A breaker must open on a fault even while its toggle is held on. The part that makes this possible joins the toggle's link to the contact's rocker, and lets go when a latch turns away.

Coordinates are on the rocker: origin at its pivot, x toward the supply cables, y off the panel, z across.

- It turns on a 2.4 mm post at (7.5, 8), which ends at z = 5. The post's base ends at z = 1.2 and the shell's wall is at 7.5.
- The link, 1.5 mm wire, hooks in at (1.1, 7.4). It pushes with 20 N, 11° below the x axis.
- The latch is a slab, z = 1.5 to 4.5. Its top edge ends at (-1.0, 7.5) and extends toward -x. It should carry only a small part of the thrust, and be kept back after a trip until this part returns.
- When the link pulls, a stop on the rocker lies at 136° from x, seen from the post.
- From its place on the latch, the link turns this part up to 33° toward the pivot after a trip, and lifts it 8° the other way at reset.

It works close to hot copper and arcs. Quantity: 120,000 a year.

The link's line passes 1.8 mm below the post, and the finger reaches the latch 9.2 mm from it. The latch therefore carries 20 x 1.8 / 9.2 = 4 N. It pushes almost square to the thrust, so the post still takes about 19 N. A light latch load keeps the tripping force low.

The part is moulded in PPS with 40% glass, which keeps its shape in the heat. Both holes run along the mould's pull.

- **Finger:** it overlaps the latch by 0.7 mm. Its end is an arc of 37° about the post, more than the 33° it turns, so after a trip the latch rides on it and can't return early.
- **Back edge:** at 146°, 10° short of the rocker's stop. That leaves room to lift over the latch at reset; beyond it, a pull from the link goes into the rocker.
- **Holes:** 2.55 mm for the post and 1.65 mm for the wire, each with 0.15 mm of play.
- **Boss:** it rises to z = 7.3, so the shell keeps the 3 mm plate on its post.

The part in OpenSCAD (millimetres):

```openscad
// Pawl. The link hangs in its eye; its finger stands on the latch. Once tripped, the latch rides on the finger's arc until the pawl is back.

$fn = 96;

FLOOR = 7.5;
PAWL = [7.5, 8];
EYE = [1.1, 7.4];  // the link aims just under the post, which takes most of its thrust
PAWL_POST = 2.4;
CATCH_R = 7.6;
CATCH_LEAN = 10;
CATCH_SLOPE = 0.09;
BITE = 0.7;
PAWL_BACK = 146;
LATCH_Z = [1.3, 4.5];
LINK_D = 1.5;
PLAY = 0.15;
ARC_STEPS = 36;
eps = 0.01;

function polar(radius, angle) = radius * [cos(angle), sin(angle)];

function turn(p, angle) =
    [p.x * cos(angle) - p.y * sin(angle), p.x * sin(angle) + p.y * cos(angle)];

// From axes in which the latch's post stands upright; its face slopes, so that the load does part of the trip's work.
function at_catch(x, y = CATCH_R) = turn([x, y - CATCH_SLOPE * x], CATCH_LEAN);

module disc(d, centre) {
    translate(centre) circle(d = d);
}

module rod(d, z0, z1, centre) {
    translate([centre.x, centre.y, z0]) cylinder(d = d, h = z1 - z0);
}

tip = at_catch(-BITE / 2) - PAWL;
tip_angle = 180 + atan(tip.y / tip.x);
arc = [for (i = [0 : ARC_STEPS])
    PAWL + polar(norm(tip), PAWL_BACK + (tip_angle - PAWL_BACK) * i / ARC_STEPS)];

module pawl() {
    difference() {
        union() {
            translate([0, 0, LATCH_Z[1] - 3]) linear_extrude(3) {
                polygon(concat(
                    [at_catch(1.5), EYE - [0, 1.5], PAWL - [0, 2], PAWL],
                    arc
                ));
                disc(4.4, PAWL);
                disc(3.4, EYE);
            }
            rod(4.2, LATCH_Z[1] - eps, FLOOR - 0.2, PAWL);  // the shell keeps it on its post
        }
        rod(PAWL_POST + PLAY, 0, FLOOR, PAWL);
        rod(LINK_D + PLAY, 0, FLOOR, EYE);
    }
}

pawl();
```
